A robot's sensor head hangs from a flat plate. One part inside must carry its three cameras, lamp and network hub. Datum: the plate's underside on the head's axis; x forward, z up.

- Plate: M4 threads at x = −2 and 20, y = ±70.
- Cameras look along +x, backs at x = −17, axes at y = −62, 0, 62, z = −52. Each has two M3 threads, 14 mm either side, and a plug in its back's middle.
- Lamp: back at x = −17, M3 at y = ±50, z = −106, plug at y = 0.
- Hub behind: M3 at y = ±36, z = −88, screwed from the front.
- Four M6 screw heads and a cable occupy the plate's middle, to 30 mm from the axis.
- Room: x ±47, y ±89, down to z = −139.
- Carries 0.57 kg; the arm moves slowly.
- 30 a year.

The backs of cameras and lamp lie in one plane, square to the plate, so an angle with a single bend does the job. I cut it by laser from 3.04 mm 5052 sheet, which bends to a 3.2 mm inside radius without cracking. One sheet also keeps the three cameras in line with each other.

The bracket is 168 mm wide, inside the 178 available. The upright leg reaches down to z = −120, 14 mm below the lamp's screws. The upper leg runs forward to x = 30 and takes the four plate screws.

The flange's screws and the cable are in the way of a full-width bend. A 68 mm wide notch removes the middle of the upper leg and the top 24 mm of the upright one. Two 50 mm tabs remain, each with two M4 screws.

Behind each camera and the lamp a 14 mm hole lets the plug through. The 3.4 mm screw holes give the units a little room to be aligned.

The part in CadQuery (millimetres):

```python
"""Camera bracket. Here z = 0 is the plate's top face, 6 mm above the brief's datum."""

import cadquery as cq

SIDES = (1, -1)
CLEARANCE = {3: 3.4, 4: 4.5, 5: 5.5, 6: 6.6, 8: 9}

HEAD_T = 100
HEAD_PLATE_T = 6
EYE_Z = -58
EYE_PITCH = 62
HEAD_LAMP_Z = -112
BRACKET_X, BRACKET_T = -17, 3.04
HUB_Z = -94
HUB_SCREW = 36
BRACKET_SCREWS = [(-2, side * 70) for side in SIDES] + [(20, side * 70) for side in SIDES]
EYES = [k * EYE_PITCH for k in (-1, 0, 1)]
BRACKET_R = 3.2  # inside radius of the bend
BRACKET_HALF, CAMERA_SCREW, LAMP_SCREW = 84, 14, 50

UNITS = [(y + side * CAMERA_SCREW, EYE_Z) for y in EYES for side in SIDES] + [(side * LAMP_SCREW, HEAD_LAMP_Z) for side in SIDES]
HUB = [(side * HUB_SCREW, HUB_Z) for side in SIDES]
CABLES = [*((y, EYE_Z) for y in EYES), (0, HEAD_LAMP_Z)]

back = BRACKET_X - BRACKET_T
top = -HEAD_PLATE_T
under = top - BRACKET_T
bottom = HEAD_LAMP_Z - 14
outer_r = BRACKET_R + BRACKET_T

# The bent sheet
bracket = (
    cq.Workplane("XZ")
    .moveTo(back, bottom)
    .lineTo(back, top - outer_r)
    .tangentArcPoint((back + outer_r, top), relative=False)
    .lineTo(30, top)
    .lineTo(30, under)
    .lineTo(BRACKET_X + BRACKET_R, under)
    .tangentArcPoint((BRACKET_X, under - BRACKET_R), relative=False)
    .lineTo(BRACKET_X, bottom)
    .close()
    .extrude(BRACKET_HALF, both=True)
)

# clears the flange's screws
bracket = bracket.cut(cq.Workplane("XY", origin=(0, 0, -15)).box(2 * HEAD_T, 68, 30))

# Screws up into the plate
bracket = (
    bracket.copyWorkplane(cq.Workplane("XY", origin=(0, 0, top)))
    .pushPoints(BRACKET_SCREWS)
    .hole(CLEARANCE[4])
)

# Screws of the cameras, the lamp and the hub, then the cables' holes
wall = cq.Workplane("YZ", origin=(BRACKET_X, 0, 0))
bracket = bracket.copyWorkplane(wall).pushPoints(UNITS + HUB).hole(CLEARANCE[3])
bracket = bracket.copyWorkplane(wall).pushPoints(CABLES).hole(14)

result = bracket
```
